This is the last gear of a toy tank's drive, and it must carry its torque out through the hull to a track wheel. All z are from the tank's middle plane, along its axis. A 12-tooth pinion, module 0.5, 20°, shifted by +0.3, runs 10.55 mm away from z = 21.75 to 25.15. Bearings are a 4.2 mm bore that ends at 22.1, a 7.2 mm bore from 26 to 31.4 and another from 33.6 to 37.8. The wheel has a 7.2 mm bore from 38 to 40.4, then a hexagonal socket, 5.7 mm narrowing to 5.6, whose floor is at 44.4; a 2.3 × 14 mm screw with its head at 45.6 holds the wheel on. Ratio 2.5:1, 31 mN·m at most, 920 rpm, and 229 N on the wheel at z = 43 in a hard landing. Make 200,000 a year.

Gear, shaft and hexagon are one acetal moulding, so no joint has to carry the torque. Acetal also runs well in plain greased bores.

The ratio gives 30 teeth. At 7.5 mm radius the teeth carry 31 / 7.5 = 4.1 N. Each tooth is 2.5 mm wide and, with its shift of -0.3, only 0.78 mm thick at the root. A load at its tip acts 1.15 mm above that, which makes 6 × 4.1 × 1.15 / (2.5 × 0.78²) = 19 MPa, under a third of acetal's strength.

A 4 mm journal runs in the inner bore. On the other side a collar 9.4 mm across stops 0.2 mm short of the outer bearing and limits end play. The 7 mm shaft tapers with its draft to the hexagon, which measures 5.5 mm at its tip. The hexagon's end meets the socket's floor, so the screw clamps the wheel there.

In a landing the shaft sees 229 × 7.3 / 32 = 52 MPa at the outer bush, against about 65 for acetal. The screw reaches z = 31.6 and backs that section with steel. Core pins from each end hollow the rest.

The part in CadQuery (millimetres):

```python
"""Output gear. The last wheel, its two journals and the hexagon that keys the drive wheel."""

import math
import cadquery as cq

THIN = 1.2
DRAFT, SLIGHT = 1, 0.7              # degrees of draft on walls, and on ribs, bosses and in bores
PLAY = 0.2                          # of running fits
LEAD_IN = 0.4                       # chamfer of bores, seats and spigots
WIDTH = 105
WHEEL_W = 19
WHEEL_Y = (WIDTH - WHEEL_W) / 2
DRIVE_SEAT = 2.6
SHAFT_D, HEX_AF, HEX_L = 7, 5.5, 4
WHEEL_SCREW_D = 2.3
WHEEL_SCREW_L, WHEEL_SCREW_GRIP = 14, 9     # it reaches into the bush, as the axle's steel core
HULL_Y = 31.5
MODULE = 0.5
BACKLASH = 0.06
PRESSURE = 20
STAGES = [(8, 24, 0.4), (10, 26, 0.35), (12, 30, 0.3)]   # pinion, wheel, profile shift
ADDENDA = [(0.92, 1.06), (1, 1.16), (1, 1.24)]           # of pinion and wheel, in modules; long, so that the teeth overlap with all play taken up
COVER_Z = 26
GEAR_Z = (16.2, 19.25, 22.3)
GEAR_W = 2.5
JOURNAL_D = 4


def slope(degrees):
    return math.tan(math.radians(degrees))


def polar(r, degrees):
    return r * math.cos(math.radians(degrees)), r * math.sin(math.radians(degrees))


def post(start, end, d, draft=SLIGHT):
    """A round post or core pin, d across at its end and wider toward its start by the draft."""
    length = abs(end - start)
    way = cq.Vector(0, 0, math.copysign(1, end - start))
    return cq.Workplane(obj=cq.Solid.makeCone(d / 2 + length * slope(draft), d / 2, length, cq.Vector(0, 0, start), way))


def turned(profile):
    """A solid of revolution about z from (r, z) corners."""
    return cq.Workplane("XZ").polyline(profile).close().revolve(360, (0, 0), (0, 1))


HEX_END = DRIVE_SEAT - THIN

PINION, WHEEL = 0, 1


def gear(stage, which, start, end):
    """Involute spur teeth of a stage's pinion or wheel; the first lies on x."""
    teeth, shift = STAGES[stage][which], STAGES[stage][2] * (1 if which == PINION else -1)
    pitch, own, mate = MODULE * teeth / 2, ADDENDA[stage][which], ADDENDA[stage][1 - which]
    base, tip, root = pitch * math.cos(math.radians(PRESSURE)), pitch + MODULE * (own + shift), pitch - MODULE * (mate + 0.2 - shift)

    def half_tooth(r):
        def involute(angle):
            return math.tan(angle) - angle
        thick = MODULE * (math.pi / 2 + 2 * shift * slope(PRESSURE)) - BACKLASH / 2
        return math.degrees(thick / (2 * pitch) + involute(math.radians(PRESSURE)) - involute(math.acos(min(base / r, 1))))

    low = max(base, root + 0.05)
    middle = low + (tip - low) * 0.45

    def at(r, side, k):
        return polar(r, k * 360 / teeth + side * half_tooth(max(r, low)))

    profile = cq.Workplane("XY", origin=(0, 0, start)).moveTo(*at(root, -1, 0))
    for k in range(teeth):
        if k:
            profile = profile.lineTo(*at(root, -1, k))
        profile = (
            profile.lineTo(*at(low, -1, k))
            .threePointArc(at(middle, -1, k), at(tip, -1, k))
            .lineTo(*at(tip, 1, k))
            .threePointArc(at(middle, 1, k), at(low, 1, k))
            .lineTo(*at(root, 1, k))
        )
    return profile.close().extrude(end - start)


z, end, shoulder = GEAR_Z[2], WHEEL_Y + HEX_END, COVER_Z - PLAY
collar, step = SHAFT_D / 2 + 1.2, end - HEX_L - 0.2
root, tip = [SHAFT_D / 2 + (HULL_Y - y) * slope(SLIGHT) for y in (shoulder, step)]

shaft = turned([(0, z - 4), (JOURNAL_D / 2 - 0.3, z - 4), (JOURNAL_D / 2, z - 3.7), (JOURNAL_D / 2, z + 1), (collar, z + 1), (collar, shoulder),
                (root, shoulder), (tip, step - LEAD_IN), (tip - LEAD_IN, step), (0, step)])

# the hexagon narrows by the draft, and its corners are chamfered at the end
hex_start, hex_af = step - LEAD_IN, HEX_AF + 0.1
lean = (end - hex_start) * slope(SLIGHT)
key = (
    cq.Workplane("XY", origin=(0, 0, hex_start))
    .polygon(6, 2 * hex_af / math.sqrt(3))
    .workplane(offset=end - hex_start)
    .polygon(6, 2 * (hex_af - 2 * lean) / math.sqrt(3))
    .loft(ruled=True)
)
r, size = SHAFT_D / 2, 1.1
key = key.intersect(turned([(0, step - 1), (r + (end - step + 1) * slope(SLIGHT), step - 1), (r, end - size), (r - size, end), (0, end)]))

# the hole for the wheel's screw; it bites with its last 9 mm only
seat = WHEEL_Y + DRIVE_SEAT
screw_tip = seat - WHEEL_SCREW_L

result = (
    gear(2, WHEEL, z, z + GEAR_W)
    .union(shaft)
    .union(key)
    .cut(post(seat, screw_tip + WHEEL_SCREW_GRIP, WHEEL_SCREW_D + 0.1))
    .cut(post(seat, screw_tip - 1, WHEEL_SCREW_D * 0.74, DRAFT * 0.55))
    .cut(post(z - 4, screw_tip - 0.6, 1.9))
)
```
